- Joins a slowly turning clutch hub to a feed shaft, or frees it, while the machine runs.
- Datum: the root face of the hub's jaws, measured toward this part.
- Hub: three jaws, each 40 degrees wide and 3.2 mm high, between 22 and 36 mm in diameter. It turns at 6.4 rpm at most.
- Shaft: 15.95 mm, with two opposed 5 mm keys.
- Crank pin: 6 mm in diameter, its centre at 13.9 mm when engaged. It reaches to 14 mm from the shaft's axis.
- Stroke: 4.2 mm away from the hub.
- A circlip on the shaft stands at 28.5 mm.
- Torque: 14 N m, where an overload clutch slips.
- Runs in gear oil. 200 a year.

The jaws meet while the hub turns, so they need hard edges on a tough core. I turn the dog from 16MnCr5, mill the jaws and case-harden it.

Three jaws of 40 degrees match the hub and leave gaps of 80. A hub jaw so has 40 degrees of free angle to drop in, about a second at 6.4 rpm. Tips ramped by 0.5 mm help it start. The jaws are 3.2 mm high and overlap by 3.0 mm when engaged; the 4.2 mm stroke then opens a gap of more than 1 mm.

The bore is 16 mm with two keyways, because a single key would press it against one side of the shaft and make it stick. The pin runs in a groove 6.2 mm wide with a 26 mm root. That leaves 1 mm under the pin and 2.7 mm of steel over the keyways.

At 23.8 mm long, the dog stops 0.3 mm short of the circlip.

CAD program (build123d, mm):

```python
"""Dog, drawn engaged. The root face of the hub's jaws, the brief's datum, is at z = 98 (HUB_FACE); the brief's distances run from there toward -z."""

import math
from build123d import *

EDGE = 0.5
KEYS = {5: (5, 3, 2.3), 6: (6, 3.5, 2.8), 8: (7, 4, 3.3), 10: (8, 5, 3.3)}  # DIN 6885, by width: height, depth in shaft, in hub
DOG_BORE, DOG_D, DOG_KEY, DOG_FROM, DOG_GROOVE_D = 16, 36, (5, 20, 82), 74, 26
JAWS, JAW_ANGLE, JAW_H, JAW_RAMP, JAW_BORE = 3, 40, 3.2, 0.5, 22
HUB_FACE = 98
LEVER_AT = (82, -33)
LEVER_SWING = 12
CRANK_R = 10
PIN_D = 6
DOG_GROOVE_U = LEVER_AT[0] + CRANK_R * math.sin(math.radians(LEVER_SWING))


def polar(r, angle):
    return r * math.cos(math.radians(angle)), r * math.sin(math.radians(angle))


def stepped(start, outside, inside=(), edge=EDGE, blends=()):
    """Half section of a turned piece. Each step is (diameter, end) or, for a cone, (diameter, end, diameter there).
    Each blend (diameter, station, radius) rounds a corner; the other outer corners are chamfered."""
    def trace(steps):
        points, z = [], start
        for d, end, *cone in steps:
            points += [Vector(d / 2, z), Vector((cone or [d])[0] / 2, end)]
            z = end
        return points

    ring = trace(outside) + trace(inside or [(0, outside[-1][1])])[::-1]
    ring = [p for k, p in enumerate(ring) if (p - ring[k - 1]).length > 1e-6]
    corners, radii = [], [(Vector(d / 2, z), r) for d, z, r in blends]
    for k, p in enumerate(ring):
        before, after = p - ring[k - 1], ring[(k + 1) % len(ring)] - p
        square = before.normalized().cross(after.normalized()).Z > 0.999 and all(p != corner for corner, _ in radii)
        if edge and square and p.X > 0 and min(before.length, after.length) > 1.9 * edge:
            corners += [p - before.normalized() * edge, p + after.normalized() * edge]
        else:
            corners.append(p)
    corners = [p for k, p in enumerate(corners) if (p - corners[k - 1]).length > 1e-6]
    with BuildSketch(Plane.XZ) as section:
        Polygon(*[(p.X, p.Y) for p in corners], align=None)
        for corner, r in radii:
            fillet(section.vertices().sort_by_distance(corner)[0], r)
    return section.sketch


def groove(root, start, width, depth=10):
    return stepped(start, [(root + 2 * depth, start + width)], [(root, start + width)], edge=0)


def sector(inner, outer, start, end):
    with BuildSketch() as shape:
        with BuildLine():
            ThreePointArc(*[polar(outer, a) for a in (start, (start + end) / 2, end)])
            ThreePointArc(*[polar(inner, a) for a in (start, (start + end) / 2, end)])
            for a in (start, end):
                Line(polar(inner, a), polar(outer, a))
        make_face()
    return shape.sketch


def keyway(bore, width, reach=500):
    return Solid.make_box(bore / 2 + KEYS[width][2], width, reach, Plane((0, -width / 2, -reach / 2)))


def jaw_gaps(start):
    return [Pos(0, 0, start) * sector(JAW_BORE / 2 - 2, DOG_D / 2 + 1, a + JAW_ANGLE / 2, a + 360 / JAWS - JAW_ANGLE / 2) for a in range(0, 360, 360 // JAWS)]


DOG_FACE = HUB_FACE - JAW_H - 0.2

with BuildPart() as dog:
    revolve(stepped(DOG_FROM, [(DOG_D - 2 * EDGE, DOG_FROM + EDGE, DOG_D), (DOG_D, DOG_FACE + JAW_H)],
                    [(DOG_BORE + 2 * EDGE, DOG_FROM + EDGE, DOG_BORE), (DOG_BORE, DOG_FACE), (JAW_BORE, DOG_FACE + JAW_H)], edge=0), Axis.Z)
    revolve(groove(DOG_GROOVE_D, DOG_GROOVE_U - PIN_D / 2 - 0.1, PIN_D + 0.2), Axis.Z, mode=Mode.SUBTRACT)
    for gap in jaw_gaps(DOG_FACE):
        extrude(gap, JAW_H, dir=(0, 0, 1), mode=Mode.SUBTRACT)
    chamfer(dog.edges().group_by(Axis.Z)[-1].filter_by(GeomType.LINE), JAW_RAMP)
    add([Rot(0, 0, a) * keyway(DOG_BORE, DOG_KEY[0]) for a in (0, 180)], mode=Mode.SUBTRACT)  # two keys, so that the bore isn't pressed on the shaft

result = dog.part
```
